One solar model car a year needs a chassis board that carries everything and sets the gear mesh. Measure from its centreline, tail and underside (x right, y forward, z up). The rear axle turns at y 17.5, z -2.6 in two sleeves, 6.4 mm across and 22.2 long, whose inner ends lie at x ±29.5. Two front bearing shims, 14 x 12 x 3 with 2 mm corners, are centred at x ±41, y 222.5 and stand 1.5 below the underside. The motor, 24.4 across and 28 long, lies crosswise at y 32.6, z 16.4 with its right end at x 19.7; straps of 2.5 x 1 pass round it at x 4.5 and 15.5. A gear 33.6 across and 6.4 wide turns on the rear axle at x -18.7. The rear wheels' inner faces are 105 apart, the length may reach 300, and a hand may press with 20 N midway between the axles.

The board must be light, stiff and exact at the motor and axle. I rout it from 4.8 mm cedar, 101.6 wide, which leaves 1.7 beside each rear wheel. At 20 N the bending stress is (20 x 205 / 4) / 390 = 2.6 MPa.

The motor and rear sleeves get round seats 0.6 deep. A cross slot ends each seat, so that the part butts on a straight wall and not on a cutter's radius. Both set-ups measure from the underside, which keeps sheet thickness out of the gear centres. The notch, 15.9 x 38.1, leaves 4.75 on each side of the gear. The shims' pockets are 1.5 deep with 0.1 play a side. Four 3 mm holes take the straps; the rear pair is tucked under the can, 6.6 ahead of the axle.

CAD program (FreeCAD, mm):

```python
"""Deck."""

import math
import FreeCAD as App
import Part
from FreeCAD import Vector

DECK_L, DECK_W, DECK_T = 266.7, 101.6, 4.8
NOTCH_W, NOTCH_L = 15.9, 38.1
NOTCH_X = -18.7  # the middle of the notch
NOTCH_R = 2
TIE_HOLE_D = 3
SEAT_DEPTH = 0.6  # round seats that place the motor and the sleeves, and so the mesh and both axles
SEAT_STOP_W, SEAT_STOP_DEPTH = 3, 0.8  # a cross slot ends each seat in a square wall
SHIM_L, SHIM_W, SHIM_T, SHIM_R, SHIM_X = 14, 12, 3, 2, 41  # carries each front seat lower, to level the deck on the smaller wheels
SHIM_PLAY = 0.1  # a side, in its pocket
REAR_Y, WHEELBASE = 17.5, 205
SLEEVE_D = 6.4
SLEEVE_L = 22.2
END_FLOAT = 0.8  # each wheel is pressed up to a feeler this thick on its fixed sleeve, which leaves the deck room to swell
TYRE_T = 1
REAR_RIM_D = 39
REAR_WHEEL_X = 52.5  # inner face
FRONT_RIM_D = 36
MODULE, GEAR_TEETH, PINION_TEETH = 0.8, 40, 20
CENTRE_PLAY = 0.25  # over the nominal centres: the car's weight takes 0.09 of it in the sleeves, the seats stray by 0.2, and the teeth bottom at 0.2 under
MOTOR_D = 24.4
MOTOR_L = 28
MOTOR_X = -8.3  # front face
TIE_T = 1
TIE_XS = 4.5, 15.5
TIE_TUCK = 8.5  # the rear holes lie this far behind the shaft, under the can and well ahead of the axle
REAR_Z = REAR_RIM_D / 2 + TYRE_T
FRONT_Y, FRONT_Z = REAR_Y + WHEELBASE, FRONT_RIM_D / 2 + TYRE_T
REAR_SLEEVE_X = REAR_WHEEL_X - END_FLOAT - SLEEVE_L  # inner end
UNDER_Z, SHIM_Z = (z + SLEEVE_D / 2 - SEAT_DEPTH for z in (REAR_Z, FRONT_Z))
POCKET_DEPTH = SHIM_Z + SHIM_T - UNDER_Z
DECK_Z = UNDER_Z + DECK_T
CENTRES = MODULE * (GEAR_TEETH + PINION_TEETH) / 2 + CENTRE_PLAY
MOTOR_Z = DECK_Z + MOTOR_D / 2 - SEAT_DEPTH
MESH_ANGLE = math.degrees(math.asin((MOTOR_Z - REAR_Z) / CENTRES))
MOTOR_Y = REAR_Y + CENTRES * math.cos(math.radians(MESH_ANGLE))
TIE_R = (MOTOR_D + TIE_T) / 2
TIE_HOLES = [(x, MOTOR_Y + y) for x in TIE_XS for y in (-TIE_TUCK, TIE_R)]
SIDES = -1, 1


def seat_width(d):
    return 2 * math.sqrt(SEAT_DEPTH * (d - SEAT_DEPTH))


def seat(d, length):
    """The tool for a round seat in a face whose wood lies above z = 0; it runs along +x from its stop at x = 0."""
    # drawn back towards the stop, which keeps the cylinder's seam out of the wood
    bore = Part.makeCylinder(d / 2, length, Vector(length, 0, SEAT_DEPTH - d / 2), Vector(-1, 0, 0))
    w, y = SEAT_STOP_W, seat_width(d) / 2
    outline = [
        Part.LineSegment(Vector(w, -y, 0), Vector(w, y, 0)),
        Part.Arc(Vector(w, y, 0), Vector(w / 2, y + w / 2, 0), Vector(0, y, 0)),
        Part.LineSegment(Vector(0, y, 0), Vector(0, -y, 0)),
        Part.Arc(Vector(0, -y, 0), Vector(w / 2, -y - w / 2, 0), Vector(w, -y, 0)),
    ]
    stop = Part.Face(Part.Wire([g.toShape() for g in outline])).extrude(Vector(0, 0, SEAT_STOP_DEPTH))
    return bore.fuse(stop).removeSplitter()


def rounded_block(x, y, length, width, height, r):
    """A block on z = 0, centred on x, y, with its upright edges rounded."""
    block = Part.makeBox(length, width, height, Vector(x - length / 2, y - width / 2, 0))
    return block.makeFillet(r, [e for e in block.Edges if e.BoundBox.ZLength > height / 2])


deck = Part.makeBox(DECK_W, DECK_L, DECK_T, Vector(-DECK_W / 2, 0, 0))
deck = deck.cut(rounded_block(NOTCH_X, 0, NOTCH_W, 2 * NOTCH_L, DECK_T, NOTCH_R))
for x, y in TIE_HOLES:
    deck = deck.cut(Part.makeCylinder(TIE_HOLE_D / 2, DECK_T + 2, Vector(x, y, -1)))

saddle, groove = seat(MOTOR_D, MOTOR_X + MOTOR_L - NOTCH_X), seat(SLEEVE_D, SLEEVE_L)
place = App.Placement(Vector(MOTOR_X + MOTOR_L, MOTOR_Y, DECK_T), App.Rotation(Vector(0, 1, 0), 180))
deck = deck.cut(saddle.transformed(place.toMatrix()))
for side in SIDES:
    place = App.Placement(Vector(side * REAR_SLEEVE_X, REAR_Y, 0), App.Rotation(Vector(0, 0, 1), 90 - 90 * side))
    deck = deck.cut(groove.transformed(place.toMatrix()))

for side in SIDES:
    deck = deck.cut(rounded_block(side * SHIM_X, FRONT_Y, SHIM_L + 2 * SHIM_PLAY, SHIM_W + 2 * SHIM_PLAY, POCKET_DEPTH, SHIM_R + SHIM_PLAY))

result = deck.removeSplitter()
Part.show(result)
```
